One turning piece selects which of six lines a sample syringe is joined to. Datum: the valve's axis, at the sealing face of the fixed head; depth is measured back from there.
- The PEEK head has a central 0.8 mm mouth and six more at 4.5 mm radius, at 0, 27, 54, 126, 153 and 180°.
- Housing bore 14 mm.
- A spring 11 mm across presses from depth 11.5 with 103 N.
- Motor shaft 5 mm, with a flat 2 mm from the axis, ending at depth 4. A pin 2 x 10 mm at depth 7.5 drives on the flat. Torque 0.26 N m.
- Must seal at 3 bar, close fully between ports, and stand saline and diluted bleach.
- 400 a year.

The face must slide on PEEK, seal without grease and stand bleach. PCTFE does that and creeps less than PTFE under a steady spring. The rotor is turned from bar at 13.9 mm, which leaves 0.1 mm in the housing.

A 1 mm chamfer brings the sealing face down to 11.9 mm, or 111 mm². The spring gives 103 / 111 = 0.93 MPa there, three times the 3 bar. Turning it takes about 0.25 x 103 x 4 = 103 N mm, well under the motor's 260.

A groove 1 mm wide and 0.6 mm deep runs from the axis to the 4.5 mm circle. Neighbouring mouths are 2.1 mm apart, so halfway between them the groove touches neither and the valve is shut.

The shaft's bore is 5.1 mm and ends at depth 3, so the shaft stops 1 mm short and only the spring loads the face. The cross hole is 1.95 mm to grip the pin, and its offset lays the pin on the flat. The face is skimmed last, which removes the groove's burr.

The model, in build123d:

```python
"""Valve rotor. The origin is on the axis, 28 behind the head's sealing face; z points to the head, so depth is 28 - z."""

from build123d import *

BASE, TOP = (Align.CENTER, Align.CENTER, Align.MIN), (Align.CENTER, Align.CENTER, Align.MAX)
DOWN = (0, 0, -1)
BACK = (0, 1, 0)
CUT = Mode.SUBTRACT


def at(way, *points):
    """Places for holes and for what goes in them; way points out of the hole."""
    return [Plane(point, z_dir=way).location for point in points]


STATOR_Z = (28, 44)
PASSAGE_R = 4.5
ROTOR_D = 13.9
ROTOR_Z = 16.5
ROTOR_PIN = (3, 20.5)
GROOVE = (1, 0.6)


def drill(places, d, depth):
    with Locations(*places):
        Cylinder(d / 2, depth, align=TOP, mode=CUT)


def rod(d, z0, z1, mode=Mode.ADD):
    with Locations((0, 0, z0)):
        Cylinder(d / 2, z1 - z0, align=BASE, mode=mode)


with BuildPart() as rotor:
    rod(ROTOR_D, ROTOR_Z, STATOR_Z[0])
    chamfer(rotor.edges().sort_by(Axis.Z)[-1], 1)
    drill(at(DOWN, (0, 0, ROTOR_Z)), 5.1, 8.5)
    drill(at(BACK, (ROTOR_PIN[0], ROTOR_D / 2, ROTOR_PIN[1])), 1.95, ROTOR_D)  # the pin lies on the shaft's flat
    with BuildSketch(Plane.XY.offset(STATOR_Z[0])):
        SlotCenterPoint((PASSAGE_R / 2, 0), (PASSAGE_R, 0), GROOVE[0])
    extrude(amount=-GROOVE[1], mode=CUT)

result = rotor.part
```
